A heavy robot's column turns on an upright axis. A ring round it carries the cams that tell a fixed switch when the arm enters a barred sector. This part is one third of that ring.

- Hangs under a round plate. Its M6 screws come down through the plate on a 481 mm radius, at −45°, 0° and 45° from the middle of each third.
- Cams seat on an outer face of 490 mm radius. M5 screws hold them 17 mm and 45 mm below the plate, at a 40° pitch that must continue all round the ring. In each third they fall at −47°, −7° and 33°.
- A fixed drum of 460 mm radius stands inside. Nothing may hang more than 100 mm below the plate.
- Load: a light switch plunger. Oil mist and wet cleaning.
- 3,600 a year, three to a robot.

The ring needs one constant section with accurate outer radius and many threads, under almost no load. An aluminium extrusion gives that section for 3,600 pieces a year without milling it. It is rolled while soft, then aged, drilled and tapped.

The section is 18 mm thick and 84 mm high. From the 490 mm cam face that puts the inside at 472 mm, 12 mm clear of the drum. The height takes both cam rows and stays within the 100 mm allowed. The M6 holes sit in the middle of the thickness, on 481 mm, and are threaded 16 mm deep.

The M5 threads go right through the 18 mm wall, so chips and water don't collect in them. Six in each third, at two heights, let a cam move round the ring in 40° steps and bridge a joint.

Each piece spans 119.6°, which leaves about 3 mm between neighbours for rolling error. Two grooves, 7 mm wide and 5 mm deep, run along the outer face.

The part in FreeCAD (millimetres):

```python
"""Cam rail. The ring's axis is z, and x runs through the middle of this third. z = 0 is at half the rail's height, so the plate's underside is at z = 42."""

import math
import FreeCAD as App
import Part
from FreeCAD import Vector

NEAR = Vector(0, 0, 1)


def polar(r, angle, z=0):
    return Vector(r * math.cos(math.radians(angle)), r * math.sin(math.radians(angle)), z)


PITCH = {5: 0.8, 6: 1}
PLATE_R = 490
PLATE_Y = 316
RAIL_W, RAIL_H, RAIL_GROOVE, RAIL_ARC, RAIL_SEAM, RAIL_SCREWS = 18, 84, 7, 119.6, -132, (-45, 0, 45)
RAIL_GROOVE_DEEP, TRACKS = 5, [PLATE_Y - RAIL_H * k // 3 for k in (1, 2)]
TRIP_AT = 121
TRIP_SCREWS, TRIP_SCREW_Z = (-40, 0, 40), 11  # three M5 beside the plunger's path hold each cam; the rails are tapped at this pitch all round


def half_section(points, angle=0):
    """A profile of (radius, height) points beside the z axis."""
    corners = [polar(r, angle, z) for r, z in points]
    return Part.Face(Part.makePolygon(corners + corners[:1]))


def tap_drill(d):
    return round(d - PITCH[d], 1)


def drilled_depth(d, depth):
    """How far the drill's full diameter goes in a blind hole."""
    return depth + 2.5 * PITCH[d]


def blind_tap(at, d, depth):
    """A blind tapped hole that opens toward NEAR."""
    r, core, end = d / 2, tap_drill(d) / 2, drilled_depth(d, depth)
    profile = [(0, 0), (r, 0), (r, -depth), (core, -depth), (core, -end), (0, -end - core * math.tan(math.radians(20)))]
    return half_section(profile).revolve(Vector(0, 0, 0), NEAR, 360).translated(at)


def rail_section():
    """Three lands with two grooves between them, about the section's middle."""
    w, h = RAIL_W / 2, RAIL_H / 2
    grooves = [p for z in (-RAIL_H / 6, RAIL_H / 6) for p in ((w, z - RAIL_GROOVE / 2), (w - RAIL_GROOVE_DEEP, z - RAIL_GROOVE / 2), (w - RAIL_GROOVE_DEEP, z + RAIL_GROOVE / 2), (w, z + RAIL_GROOVE / 2))]
    return [(-w, -h), (w, -h), *grooves, (w, h), (-w, h)]


RAIL_R = PLATE_R - RAIL_W / 2
RAIL_TAPS = [blind_tap(polar(RAIL_R, a, RAIL_H / 2), 6, 16) for a in RAIL_SCREWS]
TRIP_TAPS = [
    Part.makeCylinder(5 / 2, RAIL_W + 1, polar(PLATE_R, a, z + TRIP_SCREW_Z - PLATE_Y + RAIL_H / 2), polar(-1, a))
    for a in ((TRIP_AT + b - RAIL_SEAM) % 120 - 60 for b in TRIP_SCREWS)
    for z in TRACKS
]

section = half_section([(RAIL_R + r, z) for r, z in rail_section()], -RAIL_ARC / 2)
rail = section.revolve(Vector(0, 0, 0), Vector(0, 0, 1), RAIL_ARC)
rail = rail.cut(RAIL_TAPS + TRIP_TAPS)

result = rail
Part.show(result)
```
